- Closes the rear of a servo motor, carries its rear bearing and the encoder. 20,000 a year.
- Datum: joint face on the housing; plus is rearward.
- Housing: register bore 52.5 mm, M3 threads at (±26.2, ±16). Live pins end at -6.2 mm, out to 24.1 mm radius, and need 1.5 mm of air.
- Bearing: 26 mm outside, 8 mm wide, front face at -1 mm, with a wave washer behind it, 1.4 mm high at work. The outer ring must slide but not turn; 93 N across, 40 N along. Its inner ring is 15.1 mm across.
- Encoder: two feet on a face at 10.5 mm, M2.5 screws at 20 mm radius, 30° and 210°.
- Cap: joint face at 5 mm, bore 52.6 mm, M3 screws at (±16, ±26.2) reaching 4.2 mm in.
- Both joints tight to IP65, with 50 × 1.5 mm O-rings.
- Outline within 60 mm square, its corners open for the motor's four M5 mounting screws on a 70 mm circle; up to 90 °C.

Two joints, a bearing seat and an encoder face all have to agree, so they belong in one piece. At 20,000 a year it is die-cast in A380 and painted. Spigot and bearing seat are turned in one chucking.

The rim is only 5 mm thick, while the bearing hub stands inside the two spigots and uses length that is there anyway. The M3 heads sit on 1.8 mm ears and end 0.2 mm below the cap's face.

The seat is 26.014 mm, loose enough for the ring to slide. An O-ring in a 28.5 mm groove keeps it from turning.

A straight 47 mm bore would end 1.2 mm from the live pins. The front spigot therefore opens to 50.8 mm, which leaves more than 1.7 mm.

The spigots' grooves are 50.2 mm across, which squeezes the 1.5 mm cord by 23 % in the housing. A 3 mm web with two ribs takes the encoder's screws.

The part in FreeCAD (millimetres):

```python
"""End shield. z = 0 is the face on the housing."""

import math
import FreeCAD as App
import Part
from FreeCAD import Vector

FLANGE = 60
SIDE_W = 39  # each flat side, between the reliefs for the mounting screws
SIDE_R = 2
RELIEF_R = 4
HOUSING_L = 65
STOCK = 0.5  # on cast faces that are machined
CAST_R = 0.6  # in the inside corners of castings
LEAD_IN = 0.4
REGISTER_D = 52.5  # for the end shield
TIE_A, TIE_B = 26.2, 16  # shield screws lie at (A, B), cap screws at (B, A)
TIE_HOLE = 3.4
TIE_NOTCH = 6.4
REAR_BEARING = (10, 26, 8, 15.1)  # 6000
REAR_BEARING_Z = 64
WAVE_H = 1.4  # working height of the wave washer
SHIELD_T = 5
SHIELD_INSET = 0.7
SHIELD_DRAFT = 2
SHIELD_EAR = 1.8  # under the screw heads
SPIGOT_L = 5
MOUTH_D, MOUTH_ANGLE = 50.8, 35  # the spigot's bore opens out, clear of the live pins
CAP_SPIGOT_D = 52.2
SHIELD_L = 10.5  # to the encoder's seat
SHIELD_WEB = 3
SHIELD_ROOM_D = 47
SHIELD_HUB_D = 33
SHIELD_HOLE = 18
GROOVE_D, GROOVE_W = 50.2, 2
FRONT_GROOVE_Z, REAR_GROOVE_Z = -1.5, 7.5
CREEP_GROOVE_D = 28.5
ENCODER_SCREW_R, ENCODER_SCREW_ANGLES = 20, (30, 210)
ENCODER_THREAD = 6
TAP_DRILL = {2: 1.6, 2.5: 2.05, 3: 2.5, 4: 3.3}
PITCH = {2: 0.4, 2.5: 0.45, 3: 0.5, 4: 0.7}
ORIGIN, Z_AXIS = Vector(0, 0, 0), Vector(0, 0, 1)


def tan(degrees):
    return math.tan(math.radians(degrees))


def polar(radius, degrees):
    return radius * math.cos(math.radians(degrees)), radius * math.sin(math.radians(degrees))


def corners(x, y):
    return [(x, y), (-x, y), (-x, -y), (x, -y)]


SHIELD_SCREWS = corners(TIE_A, TIE_B)
CAP_SCREWS = corners(TIE_B, TIE_A)
ENCODER_SCREWS = [polar(ENCODER_SCREW_R, a) for a in ENCODER_SCREW_ANGLES]


def rounded_wire(points):
    """A closed wire through (point, corner radius) pairs."""
    starts, ends, arcs = [], [], []
    for i, (p, radius) in enumerate(points):
        if not radius:
            starts.append(p)
            ends.append(p)
            arcs.append(None)
            continue
        back = (points[i - 1][0] - p).normalize()
        ahead = (points[(i + 1) % len(points)][0] - p).normalize()
        half = back.getAngle(ahead) / 2
        setback = radius / math.tan(half)
        middle = p + (back + ahead).normalize() * (radius / math.sin(half) - radius)
        starts.append(p + back * setback)
        ends.append(p + ahead * setback)
        arcs.append(Part.Arc(starts[-1], middle, ends[-1]).toShape())
    edges = []
    for i, arc in enumerate(arcs):
        if arc:
            edges.append(arc)
        edges.append(Part.LineSegment(ends[i], starts[(i + 1) % len(points)]).toShape())
    return Part.Wire(edges)


def revolved(*points):
    """A section (radius, z) revolved about Z; a third number rounds that corner."""
    section = rounded_wire([(Vector(p[0], 0, p[1]), p[2] if len(p) > 2 else 0) for p in points])
    return Part.Face(section).revolve(ORIGIN, Z_AXIS, 360)


def body_outline(inset, z, draft=0):
    """The body's section: a square with a relief in each corner."""
    a, b = FLANGE / 2 - inset - draft, SIDE_W / 2 - inset - draft
    side, relief = SIDE_R - draft, RELIEF_R + draft
    points = [(a, -b, side), (a, b, side), (b, b, relief),
              (b, a, side), (-b, a, side), (-b, b, relief),
              (-a, b, side), (-a, -b, side), (-b, -b, relief),
              (-b, -a, side), (b, -a, side), (b, -b, relief)]
    return rounded_wire([(Vector(x, y, z), r) for x, y, r in points])


def head_notch(x, y, z, draft=0):
    """Room for a screw head, open to its corner."""
    reach = 2 * TIE_NOTCH
    x += math.copysign(reach - TIE_NOTCH, x) / 2
    y += math.copysign(reach - TIE_NOTCH, y) / 2
    half = reach / 2 + draft
    return rounded_wire([(Vector(x + u, y + v, z), TIE_NOTCH / 2 + draft) for u, v in corners(half, half)])


def rib_outline(z, draft=0):
    """The section of a rib that lies along X."""
    points = [Vector(ENCODER_SCREW_R + u, v, z) for u, v in corners(9.5 / 2 - draft, 6.2 / 2 - draft)]
    return Part.makePolygon(points + points[:1])


def drill_depth(d, thread):
    """The thread's length and its run-out, to where the drill's point begins."""
    return thread + (1.5 if d == 2 else 2.5) * PITCH[d]


def tapped_hole(d, thread):
    """A blind tapped hole from z = 0 down, with its run-out and the drill's point."""
    r, deep = TAP_DRILL[d] / 2, drill_depth(d, thread)
    return revolved((0, 0), (d / 2, 0), (d / 2, -thread), (r, -thread), (r, -deep), (0, -deep - r * tan(20)))


SHIELD_HUB_Z = REAR_BEARING_Z - HOUSING_L
SHIELD_SEAT_Z = SHIELD_HUB_Z + REAR_BEARING[2] + WAVE_H
SPIGOT_D = REGISTER_D - 0.02
REAR_SEAT_D = REAR_BEARING[1] + 0.014  # the middle of G6: the outer ring slides
CREEP_GROOVE_Z = SHIELD_HUB_Z + REAR_BEARING[2] / 2
MOUTH_END = (SHIELD_ROOM_D / 2 - 0.5, (MOUTH_D / 2 - SHIELD_ROOM_D / 2 + 0.5) / tan(MOUTH_ANGLE) - SPIGOT_L)


def shield_casting():
    front, rear, web, seat = -SPIGOT_L - STOCK, SHIELD_L + STOCK, SHIELD_L - SHIELD_WEB, REAR_BEARING[1] / 2
    height = SHIELD_T + 2 * STOCK
    body = Part.makeLoft([body_outline(SHIELD_INSET, -STOCK),
                          body_outline(SHIELD_INSET, height - STOCK, height * tan(SHIELD_DRAFT))], True, True)
    notches = [Part.makeLoft([head_notch(x, y, SHIELD_EAR),
                              head_notch(x, y, SHIELD_EAR + SHIELD_T, SHIELD_T * tan(SHIELD_DRAFT))], True, True)
               for x, y in SHIELD_SCREWS]
    spigots = revolved((0, front), (SPIGOT_D / 2 + 0.3, front), (SPIGOT_D / 2 + 0.5, -STOCK, CAST_R),
                       (SPIGOT_D / 2 + 1.2, -STOCK), (SPIGOT_D / 2 + 1.2, 1),
                       (CAP_SPIGOT_D / 2 + 1.2, 1), (CAP_SPIGOT_D / 2 + 1.2, SHIELD_T + STOCK),
                       (CAP_SPIGOT_D / 2 + 0.55, SHIELD_T + STOCK, CAST_R), (CAP_SPIGOT_D / 2 + 0.3, rear), (0, rear))
    # the room round the bearing hub, and the bearing seat with stock
    room = revolved((0, front), (SHIELD_ROOM_D / 2, front), (SHIELD_ROOM_D / 2 - 0.65, web, 1),
                    (SHIELD_HUB_D / 2 + 0.5, web, 1), (SHIELD_HUB_D / 2, SHIELD_HUB_Z - STOCK),
                    (seat - 0.3, SHIELD_HUB_Z - STOCK), (seat - 0.8, SHIELD_SEAT_Z - STOCK, CAST_R),
                    (SHIELD_HOLE / 2 - 0.3, SHIELD_SEAT_Z - STOCK), (SHIELD_HOLE / 2 - 0.6, rear), (0, rear))
    casting = body.cut(notches).fuse(spigots).cut(room).removeSplitter()
    # ribs that take the encoder's screws
    rib_top = web + 0.5
    rib_end = rib_top - 6
    rib = Part.makeLoft([rib_outline(rib_end, 6 * tan(4)), rib_outline(rib_top)], True, True)
    casting = casting.fuse([rib.rotated(ORIGIN, Z_AXIS, a) for a in ENCODER_SCREW_ANGLES]).removeSplitter()

    def at_rib_root(edge):
        """Whether a rib meets the hub, the web or the wall here; its own straight end edges stay sharp."""
        p = edge.CenterOfMass
        near = any(math.hypot(p.x - x, p.y - y) < 5 for x, y in ENCODER_SCREWS)
        return near and not (abs(p.z - rib_end) < 0.01 and isinstance(edge.Curve, Part.Line))

    return casting.makeFillet(CAST_R, [e for e in casting.Edges if at_rib_root(e)])


def groove(r, z, floor=GROOVE_D):
    return [(r, z - GROOVE_W / 2), (floor / 2, z - GROOVE_W / 2), (floor / 2, z + GROOVE_W / 2), (r, z + GROOVE_W / 2)]


c, front, rear = LEAD_IN, SPIGOT_D / 2, CAP_SPIGOT_D / 2
machined = revolved((SHIELD_HOLE / 2, SHIELD_SEAT_Z), (REAR_SEAT_D / 2, SHIELD_SEAT_Z),
                    *groove(REAR_SEAT_D / 2, CREEP_GROOVE_Z, CREEP_GROOVE_D)[::-1], (REAR_SEAT_D / 2, SHIELD_HUB_Z + c),
                    (REAR_SEAT_D / 2 + c, SHIELD_HUB_Z), (SHIELD_HUB_D / 2 + 2, SHIELD_HUB_Z), MOUTH_END,
                    (MOUTH_D / 2, -SPIGOT_L), (front - c, -SPIGOT_L), (front, c - SPIGOT_L),
                    *groove(front, FRONT_GROOVE_Z), (front, 0), (FLANGE, 0), (FLANGE, SHIELD_T), (rear, SHIELD_T),
                    *groove(rear, REAR_GROOVE_Z), (rear, SHIELD_L - c), (rear - c, SHIELD_L),
                    (SHIELD_HOLE / 2, SHIELD_L))
shield = shield_casting().common(machined)

holes = [Part.makeCylinder(TIE_HOLE / 2, SHIELD_T, Vector(x, y, 0)) for x, y in SHIELD_SCREWS]
holes += [Part.makeCylinder(3 / 2, SHIELD_T, Vector(x, y, 0)) for x, y in CAP_SCREWS]
holes += [tapped_hole(2.5, ENCODER_THREAD).translated(Vector(x, y, SHIELD_L)) for x, y in ENCODER_SCREWS]

result = shield.cut(holes).removeSplitter()
Part.show(result)
```
